- Covers the place where a 7 mm signal cable enters a motor's encoder cover; squeezes its rubber grommet and holds the cable against a 50 N pull.
- 10,000 a year; about 100 °C, IP65.
- Datum: the cover's flat z = 0, the middle of the wire slot; y rearward, the shaft end at -y.
- The flat runs from y = -14.1, where it is 26.8 wide, to 5.8, where it is 25.7 wide. M2.5 threads, 3.7 deep, at (±10, 2.2), for screws 6 long with 5 mm heads.
- In front stands another cap, 29 wide and 13 high, with its rear edge at y = -14.8. The cable must get past it, and may not leave rearward.
- Cable axis at z = 5.3; a brass ring, 8.4 across and 2.5 long, is crimped on the jacket.
- Grommet: bead along this part's edge, to end 1.2 mm high; bush 4.7 long, to be squeezed to R4.7.
- Height limit z = 20.

Straight ahead the way is blocked, so the cable has to leave at an angle. I cut the front left corner of the plan into a side that faces 60° away from straight ahead. It is 12.4 mm long, enough for the R4.7 arch. The front edge stops at y = -13, 1.8 mm short of the neighbour.

The piece is moulded in PA6-GF30 V0. Its arches open to the foot, so two mould halves do, even with the slanted outlet.

Behind the bush a rib 1.4 mm thick, parallel to the slanted side, has an arch of R3.6. The crimped ring, R4.2, catches on it by 0.6 mm.

The screws press 1.2 mm heels onto the metal, which sets the bead's squeeze. They sit toward the rear, so the notches for their heads run out through the back edge. The height is 4.1 + 4.7 and a 1.6 mm wall: 10.4 mm.

CAD program (FreeCAD, mm):

```python
"""Feedback cap. z = 0 is its edge, 1.2 above the cover's flat; x and y are as in the brief."""

import math
import FreeCAD as App
import Part
from FreeCAD import Vector

FRAME = 60
HALF = FRAME / 2
CORE_SLOPE = math.tan(math.radians(3))  # the arches widen by this toward the foot, to leave the mould
SMALL_HOLE = 2.9
FOOT_GAP = 1.2
CAP_WALL, CAP_RIB, CAP_EAR, CAP_R = 1.6, 1.4, 1.8, 1.2
NOTCH_R = 2.8
HEEL_FROM = 2.2
HEEL_INSET = 0.15
GROMMET_LEN = 4.7
CAP_RIB_AT = GROMMET_LEN + 0.1
STOP_AT = CAP_RIB_AT + CAP_RIB
FEEDBACK_TURN = 60  # the cable passes beside the cap in front
PLAN = [(-13, -2.3), (-13 + 10.7 / math.tan(math.radians(FEEDBACK_TURN)), -13), (6, -13), (13, -6), (13, 5.5), (-13, 5.5)]
LEAN = [3, 4, 4, 4, 4, 4]
HEIGHT = 10.4
HEADING = -FEEDBACK_TURN
CABLE = 7
AXIS = 4.1
ARCH = 4.7
SCREW = (10, 2.2)


def polar(radius, angle):
    return radius * math.cos(math.radians(angle)), radius * math.sin(math.radians(angle))


def turned_by(point, angle):
    cos, sin = polar(1, angle)
    return point[0] * cos - point[1] * sin, point[0] * sin + point[1] * cos


def outline(points, z, grow):
    """A closed convex outline at height z, each side moved out by its grow; a third number rounds that corner."""
    flat = [Vector(point[0], point[1], z) for point in points]
    count = len(flat)
    corners = []
    for i, point in enumerate(points):
        before = (flat[i] - flat[i - 1]).normalize()
        after = (flat[(i + 1) % count] - flat[i]).normalize()
        sin = before.cross(after).Length
        corner = flat[i] + before * (grow[i] / sin) - after * (grow[i - 1] / sin)
        if len(point) > 2:
            radius = point[2] + grow[i]
            half_turn = before.getAngle(after) / 2
            reach = radius * math.tan(half_turn)
            inward = (after - before).normalize()
            middle = corner + inward * (radius / math.cos(half_turn) - radius)
            corners.append((corner - before * reach, middle, corner + after * reach))
        else:
            corners.append((corner, None, corner))
    edges = []
    for i, (start, middle, end) in enumerate(corners):
        if middle is not None:
            edges.append(Part.Arc(start, middle, end).toShape())
        edges.append(Part.LineSegment(end, corners[(i + 1) % count][0]).toShape())
    return Part.Wire(edges)


def drafted(points, start, end, angle):
    """The outline raised from z = start to end, narrowing on the way by that angle."""
    grow = -(end - start) * math.tan(math.radians(angle))
    count = len(points)
    return Part.makeLoft([outline(points, start, [0] * count), outline(points, end, [grow] * count)], True, True)


def hood(inset=0):
    """A cap's outer shape or, with an inset, the room under it."""
    top = HEIGHT - inset
    foot = outline(PLAN, 0, [-inset] * len(PLAN))
    roof = outline(PLAN, top, [-inset - top * math.tan(math.radians(lean)) for lean in LEAN])
    return Part.makeLoft([foot, roof], True, True)


def softened(solid, radius):
    """All edges rounded but those at the foot."""
    return solid.makeFillet(radius, [edge for edge in solid.Edges if edge.CenterOfMass.z > 0.1])


def exit_plane():
    """The middle of the side that the cable leaves by; its normal points out."""
    x, y = turned_by((0, -1), HEADING)
    (ax, ay), (bx, by) = PLAN[:2]
    rotation = App.Rotation(Vector(-y, x, 0), Vector(0, 0, 1), Vector(x, y, 0), "ZXY")
    return App.Placement(Vector((ax + bx) / 2, (ay + by) / 2, 0), rotation)


def arch(radius, depth):
    """Round the cable's axis and down to the cap's foot, so deep into the cap."""
    flare = radius + AXIS * CORE_SLOPE
    left, right = Vector(-radius, AXIS, 0), Vector(radius, AXIS, 0)
    foot_left, foot_right = Vector(-flare, 0, 0), Vector(flare, 0, 0)
    wire = Part.Wire([
        Part.LineSegment(left, foot_left).toShape(),
        Part.LineSegment(foot_left, foot_right).toShape(),
        Part.LineSegment(foot_right, right).toShape(),
        Part.Arc(right, Vector(0, AXIS + radius, 0), left).toShape(),
    ])
    solid = Part.Face(wire).extrude(Vector(0, 0, -depth))
    solid.Placement = exit_plane()
    return solid


def screw_notch(side, grow=0):
    """The plan of the room for one screw's head."""
    x, y = SCREW
    r = NOTCH_R + grow
    rear = y + 12
    return [(side * (x - r), y - r, r - 0.05), (side * (x + 8), y - r), (side * (x + 8), rear), (side * (x - r), rear, r - 0.05)]


def heel(side):
    """The plan of the foot that one screw clamps: from before the screw to the cap's rear corner."""
    (x, y), (edge, rear) = SCREW, [max(values) for values in zip(*PLAN)]
    start, end = HEEL_FROM, -HEEL_INSET
    return [(side * (x - start), y - start, 1), (side * (edge + end), y - start, 0.5), (side * (edge + end), rear + end, CAP_R), (side * (x - start), rear + end, 0.5)]


room = hood(CAP_WALL)
for side in (-1, 1):
    room = room.cut(drafted(screw_notch(side, CAP_WALL), 0, HEIGHT, -1))
profile = [(STOP_AT - 0.1, 0), (STOP_AT, HEIGHT), (CAP_RIB_AT, HEIGHT), (CAP_RIB_AT + 0.1, 0), (STOP_AT - 0.1, 0)]
rib = Part.Face(Part.makePolygon([Vector(-HALF, z, -depth) for depth, z in profile])).extrude(Vector(2 * HALF, 0, 0))
rib.Placement = exit_plane()
room = room.cut(rib).removeSplitter()  # between the grommet and the stop ring

part = softened(hood(), CAP_R)
for side in (-1, 1):
    part = part.cut(drafted(screw_notch(side), CAP_EAR, HEIGHT + 1, -1))
    part = part.fuse(drafted(heel(side), 0, -FOOT_GAP, -1)).removeSplitter()
for cell in room.Solids:
    part = part.cut(softened(cell, 0.5))
part = part.cut(arch(ARCH, CAP_RIB_AT))
part = part.cut(arch(CABLE / 2 + 0.1, STOP_AT))
for side in (-1, 1):
    part = part.cut(Part.makeCone(SMALL_HOLE / 2 + 0.04, SMALL_HOLE / 2 - 0.04, FOOT_GAP + CAP_EAR, Vector(side * SCREW[0], SCREW[1], -FOOT_GAP)))

result = part.removeSplitter()
Part.show(result)
```
